In a wrist-driven hand prosthesis a single side hinge joins the palm socket to the forearm cuff. This leaf is the socket's half. Datum: the hinge axis on the leaf's inner face, x toward the fingers.

- Hinge post: an 8 mm tenon, pressed in from the outer face and riveted over, flush on the inner face, which lies toward the wrist.
- A polymer flange, 18 mm across, turns against the outer face round the post.
- The nylon socket takes the leaf in a seat under a soft liner. Two M4 screws come from outside at x = 19 and 34 mm; nothing can be held from within.
- Load in a hard squeeze: 320 N along x toward the fingers, and 11 N m that bends the leaf out of its plane.
- Keep it thin, as it lies beside the palm.
- Sweat and water; 300 a year.

Bending sets the thickness. At the first screw 9 mm of width are left beside the thread, so a 4 mm leaf sees 11,000 / (9 x 4²/6) = 460 MPa. Half-hard 301 yields at about 760 and resists sweat. A 3 mm leaf would see 815 MPa.

A flat part in half-hard sheet suits laser cutting. The tenon's hole is then reamed and the M4 holes tapped in a jig, so the leaf is its own nut.

The eye is 18 mm across to back the whole polymer flange. A countersink on the inner face, 10.4 mm wide, takes the riveted end flush. Fillets of 5 mm lead from the eye into the 13 mm shank.

The eye lies bare beside the wrist, beyond the liner, where a sharp edge could cut the skin. So the outline's edge on the inner face has a 0.5 mm round, milled after the laser cutting. On the outer face it is only deburred, so that the eye still backs the whole flange.

The leaf ends in a full round 43 mm from the axis. If the screws slip, it backs them up by bearing on the socket's seat with 320 / (13 x 3.5) = 7 MPa, as the round takes 0.5 mm of the thickness.

The model, in CadQuery:

```python
"""Socket leaf."""

import cadquery as cq

hole_lead = 0.3
leaf_eye_d = 18
socket_leaf_thick = 4
socket_leaf_width = 13
socket_leaf_length = 43
socket_leaf_holes = (19, 34)
socket_leaf_edge = 0.5
tenon_d = 8
rivet_d = 10.4


def leaf_blank(length, width, thick):
    eye = cq.Workplane("XY").circle(leaf_eye_d / 2).extrude(thick)
    reach = length - width / 2
    arm = (
        cq.Workplane("XY")
        .center(reach / 2, 0)
        .slot2D(reach + width, width)
        .extrude(thick)
    )
    return eye.union(arm).edges("|Z").edges("<X").fillet(5)


result = (
    leaf_blank(socket_leaf_length, socket_leaf_width, socket_leaf_thick)
    .faces("<Z")
    .edges()
    .fillet(socket_leaf_edge)  # the eye lies bare beside the wrist
    .faces("<Z")
    .workplane(origin=(0, 0, 0))
    .cskHole(tenon_d, rivet_d, 90)  # the post is riveted flush on the wrist's side
    .faces(">Z")
    .workplane(origin=(0, 0, socket_leaf_thick))
    .cskHole(tenon_d, tenon_d + 2 * hole_lead, 90, depth=1)
    .pushPoints([(x, 0) for x in socket_leaf_holes])
    .hole(4)  # M4
)
```
